Between a robot's roll reducer and its forearm sits a hollow piece that turns with the forearm. Datum: the reducer's output face.

- **Reducer:** 72 mm pilot bore, eight M6 threads on 90.
- **Forearm:** face 101 mm ahead, 62 mm pilot bore, ten M5 threads on 148, 30° apart but for a 90° gap, level with the axis on the side away from the cable hole; a 20 mm cable hole, 50 aside and 22 below the axis.
- **Passage:** 50 mm clear. A liner tube, 53 mm outside, is held in the reducer end.
- **Cables:** a 14 mm bundle winds round the piece in two loose turns, inner radius at least 36 mm, and slides as the joint turns 165° each way. A P-clip with one M4 screw holds its end, 52 mm ahead.
- **Seal:** a V-ring for 155 to 165 mm shafts runs on the front of a fixed ring, 165 bore, 93 ahead.
- **Stop:** a 12 mm dowel, 70 mm off axis: 35 to the side away from the cable hole and 60.6 below. It stands out 13 mm toward the reducer, and reaches 14 mm into the forearm, which it clocks.

Bending up to 800 N·m, torque 150 N·m. 600 a year.

The cables need a slim waist and the joints need wide flanges, so the piece becomes a spool. Cast in A356 round a ring core, it needs little turning compared with a solid 160 mm bar. The surface is hard anodised because the bundle rubs on it.

The waist is 68 mm across with a 50 mm bore, so a cable that touches it still bends at 34 mm; the coil has to be laid loose to keep its 36. Its 9 mm wall takes 800 N·m at about 40 MPa, with the P-clip's spot face and thread taken off the section. At the edge of the thread's hole the stress peaks at about three times the plain wall's 37 MPa, some 110 MPa. The casting therefore needs heat treatment to T6, which yields at about 165 MPa; as cast, A356 yields at about 80. T6 is not enough, though, where the load comes back with every hard start and stop: over millions of reversals it bears only about 60 MPa, which the edge of the hole reaches at some 440 N·m. As drawn, the waist therefore misses its 800 N·m and can crack from the hole. The spot face and the thread must go, and the P-clip be screwed to a thin steel band clamped round the waist, which leaves the wall its plain 37 MPa. The corners at the flanges and the hard anodising take up part of that margin, so the changed piece still needs a fatigue test.

The front flange is 160 mm, which carries the V-ring and passes the 165 mm ring. It is 13 mm thick, enough to grip the dowel and sink the ten M5 heads. Eight access holes through it let a key reach the M6 screws at the reducer end. The liner is pressed into a 53 mm seat, 16 mm long.

CAD program (CadQuery, mm):

```python
"""A4 spool. z runs toward the forearm, and the reducer's output face is at z = 104; x is aside, y is up."""

import math
import cadquery as cq

PASSAGE = 50  # for the torch cable
LEAD_IN = 0.5
SLIP = 0.04
SNUG = 0.025
CLEAR = {3: 3.4, 4: 4.5, 5: 5.5, 6: 6.6, 8: 9, 10: 11}
SINK = {3: 6.2, 4: 7.8, 5: 9.5, 6: 11.2, 8: 14, 10: 18}
A4_STOP_ANGLE = 60
A4_OUT_X = 104
A4_PILOT = 72
ROOT_X = 205
SPOOL_CHEEK_X, SPOOL_FLANGE_X, SPOOL_D, SPOOL_WAIST, SPOOL_PILOT, LINER_D, LINER_SEAT = 118, 192, 160, 68, 62, 53, 116
SPOOL = [(LINER_D, A4_OUT_X - 4, LEAD_IN), (A4_PILOT - SLIP, A4_OUT_X - 4, LEAD_IN), (A4_PILOT - SLIP, A4_OUT_X), (106, A4_OUT_X, LEAD_IN), (106, SPOOL_CHEEK_X - 4), (136, SPOOL_CHEEK_X - 4, 1), (136, SPOOL_CHEEK_X),
         (SPOOL_WAIST, SPOOL_CHEEK_X, 3), (SPOOL_WAIST, SPOOL_FLANGE_X, 3), (SPOOL_D, SPOOL_FLANGE_X),
         (SPOOL_D, ROOT_X, 1.5), (SPOOL_PILOT - SLIP, ROOT_X), (SPOOL_PILOT - SLIP, ROOT_X + 4, LEAD_IN), (PASSAGE, ROOT_X + 4, 1), (PASSAGE, LINER_SEAT), (LINER_D, LINER_SEAT)]
A4_PIN = (12, 40)
A4_PIN_R = 70
A4_PIN_SEAT = A4_PIN[0] - SNUG
WRIST_ENTRY, WRIST_ENTRY_D, WRIST_BUNDLE_D = (50, -22), 20, 14
COIL_CLAMP, COIL_CLAMP_X, COIL_CLAMP_ANGLE = (WRIST_BUNDLE_D - 0.5, 12, 0.8, 14), 156, -65  # a P-clip on the spool's waist keeps the coil off the A4 stop
COIL_CLAMP_SEAT, COIL_CLAMP_WALL = 32, 8.2  # its spot face: across, and the wall that is left under it


def polar(r, angle):
    return r * math.cos(math.radians(angle)), r * math.sin(math.radians(angle))


# thread and grip
A4_OUT_SCREWS = (6, 8)
COIL_CLAMP_SCREW = 4
ROOT_SCREWS = (5, 7.5)


def half_section(corners):
    """The outline in the XZ plane that a round piece is revolved from, with its corners chamfered."""
    points = [cq.Vector(c[0] / 2, c[1]) for c in corners]
    outline = []
    for k, (corner, p) in enumerate(zip(corners, points)):
        if len(corner) > 2:
            back, on = (points[k - 1] - p).normalized(), (points[(k + 1) % len(points)] - p).normalized()
            outline += [p + back * corner[2], p + on * corner[2]]
        else:
            outline.append(p)
    return [(p.x, p.y) for p in outline]


front = cq.Workplane("XY", origin=(0, 0, ROOT_X))
flange_back = cq.Workplane(cq.Plane((0, 0, SPOOL_FLANGE_X), (1, 0, 0), (0, 0, -1)))
coil_seat = cq.Workplane(cq.Plane(
    (*polar(PASSAGE / 2 + COIL_CLAMP_WALL, COIL_CLAMP_ANGLE), COIL_CLAMP_X),
    (0, 0, 1),
    (*polar(1, COIL_CLAMP_ANGLE), 0),
))

spool = cq.Workplane("XZ").polyline(half_section(SPOOL)).close().revolve(360, (0, 0), (0, 1))

# the driver reaches them through the front flange
m, grip = A4_OUT_SCREWS
spool = (
    spool.copyWorkplane(front)
    .polarArray(90 / 2, 0, 360, 8)
    .cboreHole(CLEAR[m], SINK[m], ROOT_X - A4_OUT_X - grip)
)

m, grip = ROOT_SCREWS
spool = (
    spool.copyWorkplane(flange_back)
    .pushPoints([polar(148 / 2, 15 + 30 * k) for k in range(12) if k not in (5, 6)])
    .cboreHole(CLEAR[m], SINK[m], ROOT_X - SPOOL_FLANGE_X - grip)
)

# the wrist's cables and the stop pin pass the front flange only
spool = (
    spool.copyWorkplane(front)
    .pushPoints([WRIST_ENTRY])
    .hole(WRIST_ENTRY_D, ROOT_X - SPOOL_FLANGE_X)
    .pushPoints([polar(A4_PIN_R, A4_STOP_ANGLE + 180)])
    .hole(A4_PIN_SEAT, ROOT_X - SPOOL_FLANGE_X)
)

# the coil clamp's spot face and thread
spool = (
    spool.copyWorkplane(coil_seat)
    .pushPoints([(COIL_CLAMP[3] / 2, 0)])
    .circle(COIL_CLAMP_SEAT / 2)
    .cutBlind(2)
    .pushPoints([(COIL_CLAMP[3], 0)])
    .hole(COIL_CLAMP_SCREW, COIL_CLAMP_WALL + 1)
)

result = spool
```
